A round drip tray under a tube rack must empty itself into a waste hose. The tray is formed from 2 mm ABS. At the back its stepped wall lies between 114 and 126 mm from the tray's axis, and a radial hole will be drilled there with its centre 5.5 mm above the floor's upper face. The hole's size is yours.

In the middle of the tray a collar 11 mm high guards the shaft opening, and the liquid must never reach its top. The pump can deliver about 120 ml/min of salt buffer if a hose comes off. The waste hose has a 10 mm bore, and someone will pull it on and off by hand. Design the outlet between tray and hose, 200 a year.

The tray is ABS, so an ABS outlet can be solvent cemented into it and needs no seal or nut. Turned from rod, it costs no mould.

The outside is 10 mm, which keeps its 10.1 mm hole 0.45 mm clear of the flat floor. The bore is 7 mm, so its lower edge lies 2 mm above the floor and 9 mm under the guard collar's top. With the liquid at that top, 5.5 mm above the bore's centre, about 7.6 ml/s runs out (0.6 x 38.5 mm² x 0.33 m/s). That is some 450 ml/min against the pump's 120.

The plug is 14 mm long, enough to cross the whole stepped wall, and a 13 mm collar stops it from outside. Beyond the collar a barb of 11.4 mm grips the 10 mm hose and tapers to 9.6 mm at the tip, for an easy start. A film of 2 mm stays in the tray and has to be wiped out.

The part in CadQuery (millimetres):

```python
"""Tray spout. Cemented in the tray's wall, with a barb for a hose of 10 mm bore. z = 0 is the collar that stops it."""

import cadquery as cq

SPOUT_D = 10
SPOUT_BORE = 7
SPOUT_IN = 14
SPOUT_OUT = 18

r, bore = SPOUT_D / 2, SPOUT_BORE / 2

# Half section of (radius, height) corners, revolved about Z
result = (
    cq.Workplane("XZ")
    .polyline([
        (bore, -SPOUT_IN),
        (r - 0.4, -SPOUT_IN),
        (r, -SPOUT_IN + 0.4),
        (r, 0),
        (r + 1.5, 0),
        (r + 1.5, 2),
        (r, 2),
        (r, SPOUT_OUT - 6),
        (r + 0.7, SPOUT_OUT - 6),
        (r + 0.7, SPOUT_OUT - 5),
        (r - 0.2, SPOUT_OUT),
        (bore, SPOUT_OUT),
    ])
    .close()
    .revolve(360, (0, 0, 0), (0, 1, 0))
)
```
